Design the cam that opens a pair of film wheels on a flow wrapper, so that film can be threaded. It turns in a 12 mm hole through a 10 mm side plate. Measure from the plate's inner face and the hole's axis.

Behind the plate, the tail of a swinging arm starts at 4 mm, with its flat face 13.4 mm beside the axis. The arm's pivot lies 120 mm behind the plate, and the wheel swings open on a 66 mm lever about it. Push the tail away until the wheel has moved at least 2 mm. With the wheels shut, stay clear of the tail. A spring resists 100 mm from the pivot, with 92 N when shut and 11.5 N/mm more. A bed lies 18 mm above the axis.

In front, the operator's 8 mm square socket key comes through a 20 mm hole in a cover. The hole's cap reaches back to 95 mm. Crumbs get everywhere, and the machine is wiped. Quantity: 240 a year.

A half turn of a square key has to open the wheels and leave them open. An eccentric does this without a catch: at full throw the arm's force runs through the axis.

The eccentric is 30 mm across and set 2 mm off the axis. It reaches 13 mm towards the tail when shut, 0.4 mm short of it, and 17 mm when open. It meets the tail 104 mm from the pivot, so the wheel moves 3.6 × 66 / 104 = 2.3 mm. The 17 mm sweep passes 1 mm under the bed.

The cam is turned from 304 bar, which stands wiping; eccentric and square are milled. The 11.95 mm shaft turns freely in the plate. The square is 7.9 mm, and its 11.2 mm diagonal passes through the plate's hole and through a 12 mm set collar, which holds the cam from the front. It ends at 90 mm, 5 mm behind the cap.

CAD program (build123d, mm):

```python
"""Opening cam."""

from math import acos, sin, tan
from build123d import *

CAM_THROW = 2
X, Y, Z = RIGHT, BACK, UP = (1, 0, 0), (0, 1, 0), (0, 0, 1)
ADD = Mode.ADD


def outline(corners):
    """A closed sketch through corners (u, v) or (u, v, radius)."""
    stops = []
    for before, here, after in zip(corners[-1:] + corners[:-1], corners, corners[1:] + corners[:1]):
        p, r = Vector(here[:2]), here[2] if len(here) > 2 else 0
        a, b = (Vector(before[:2]) - p).normalized(), (Vector(after[:2]) - p).normalized()
        half = acos(a.dot(b)) / 2 if r else 0
        stops.append([p + a * (r / tan(half)), p + (a + b).normalized() * (r / sin(half) - r), p + b * (r / tan(half))] if r else [p])
    with BuildSketch(mode=Mode.PRIVATE) as sketch:
        with BuildLine():
            for here, after in zip(stops, stops[1:] + stops[:1]):
                if len(here) > 1:
                    ThreePointArc(*here)
                if (after[0] - here[-1]).length > 1e-6:
                    Line(here[-1], after[0])
        make_face()
    return sketch.sketch_local


def pad(sketch, axis, a, b, mode=ADD):
    """Extrudes a sketch along an axis from a to b."""
    plane = {X: Plane.YZ.offset(a), Y: Plane.XZ.offset(-a), Z: Plane.XY.offset(a)}[axis]
    add(extrude(plane * sketch, b - a, dir=axis, mode=Mode.PRIVATE), mode=mode)


def block(x0, x1, y0, y1, z0, z1, mode=ADD):
    with Locations(((x0 + x1) / 2, (y0 + y1) / 2, (z0 + z1) / 2)):
        Box(abs(x1 - x0), abs(y1 - y0), abs(z1 - z0), mode=mode)


def rod(axis, d, centres, a, b, mode=ADD):
    with BuildSketch(mode=Mode.PRIVATE) as sketch:
        with Locations(*(centres if isinstance(centres, list) else [centres])):
            Circle(d / 2)
    pad(sketch.sketch_local, axis, a, b, mode)


def turned(corners, mode=ADD):
    """Revolves a closed profile (r, z) about Z."""
    add(revolve(Plane.XZ * outline(corners), Axis.Z, mode=Mode.PRIVATE), mode=mode)


def stepped(start, *steps, edge=0.5, shoulder=0):
    """A shaft along Z from start; each step is (diameter, where it ends). Both ends are chamfered, and the shoulders if asked."""
    corners, (first, _), (last, end) = [], steps[0], steps[-1]
    for (d, z), (after, _) in zip(steps, steps[1:]):
        c = shoulder * (abs(after - d) > 2 * shoulder)
        corners += dict.fromkeys([(d / 2, z), (after / 2 - c, z), (after / 2, z + c)] if after > d else [(d / 2, z - c), (d / 2 - c, z), (after / 2, z)])
    turned([(0, start), (first / 2 - edge, start), (first / 2, start + edge), *corners, (last / 2, end - edge), (last / 2 - edge, end), (0, end)])


CAM_SQUARE = (78, 90)

# Turned through the front cover with the operator's square key
with BuildPart() as part:
    stepped(-1, (11.95, CAM_SQUARE[0]), edge=0.3)
    block(-3.95, 3.95, -3.95, 3.95, CAM_SQUARE[0] - 1, CAM_SQUARE[1])
    rod(Z, 30, (-CAM_THROW, 0), -16, -0.1)

result = part.part
```
